The deck is the floor of a rail carriage that carries paint pots. Take the middle of its rear edge as datum. Three cross beams 50 wide lie under it, centred 65, 800 and 1230 forward. Between the first two, a plate 610 x 170 x 15 is welded under it, lying across the middle and centred 375 forward, and carries the 25 kg travel gear motor. On top stand two 35 kg pots 250 either side at 500 forward, two portal legs 80 square at 320 either side and 1230 forward, a closed hollow pedestal 120 x 80 on the centreline at 930, and a bracket's foot that reaches 605 to one side. The next carriage runs on a parallel track 1400 away. Paint gets spilled. The pots are earthed through the deck, since a spark could light the paint's vapour. Eight a year.

What stands on the deck sets its outline. The bracket reaches 605 mm from the middle and the bends take 11 mm at each edge, so the deck is 1240 wide, flat to 609, which leaves 160 to the next one. A deck 1220 wide would be flat only to 599, and the foot's last 6 mm would hang over the bend with a gap of up to 1.8 mm at the weld. The portal ends at 1270, so it is 1300 long.

It is one mild steel sheet, cut by laser and folded down 50 mm on all four sides. The skirts stiffen the free edges and cover the beams' ends but for the lowest 5 mm. The corners stay open, which lets a press brake make all four folds.

Thickness follows from the longest bay, 735 mm between beams. Two pots bring 690 N, the gear motor and its 12 kg plate 365 N; taken as a simple strip with all of it at mid-bay, and without the plate's stiffness, 5 mm sheet bends about 3.2 mm under them with 38 MPa. With 3 mm sheet it would be about 15, and the pots would rock. The sheet weighs about 71 kg.

A 12 mm hole under the pedestal vents that closed tube. The inside bend radius is 6. The deck is painted but for a circle of 240 under each pot, which stays bare metal to earth the pot.

The part in CadQuery (millimetres):

```python
"""Deck, upside down: the middle of its top face is the origin, +y is forward, and the brief's datum lies at y = -650."""

import cadquery as cq

VENT = 6
DECK_W = 1240  # flat to 609 either side, under the whole of the bracket's foot
DECK_L = 1300
DECK_T = 5
DECK_SKIRT = 50
DECK_R = 6
PEDESTAL_V = 930


def folded(across, along, depth, t, r, plane):
    """Bent sheet: r is the inside radius."""
    a = across / 2
    outer = r + t
    return (
        cq.Workplane(plane)
        .moveTo(-a, depth)
        .lineTo(-a, outer)
        .tangentArcPoint((outer, -outer))
        .lineTo(a - outer, 0)
        .tangentArcPoint((outer, outer))
        .lineTo(a, depth)
        .lineTo(a - t, depth)
        .lineTo(a - t, outer)
        .tangentArcPoint((-r, -r))
        .lineTo(outer - a, t)
        .tangentArcPoint((-r, r))
        .lineTo(t - a, depth)
        .close()
        .extrude(along / 2 - outer, both=True)
    )


def pan(w, length, depth, t, r):
    """Sheet folded up on four sides; its underside lies on z = 0."""
    return folded(w, length, depth, t, r, "XZ").union(folded(length, w, depth, t, r, "YZ"))


def make_deck():
    deck = pan(DECK_W, DECK_L, DECK_SKIRT, DECK_T, DECK_R)  # built upside down
    vent = cq.Workplane("XY").center(0, PEDESTAL_V - DECK_L / 2).circle(VENT).extrude(DECK_T)
    return deck.cut(vent)


result = make_deck()
```
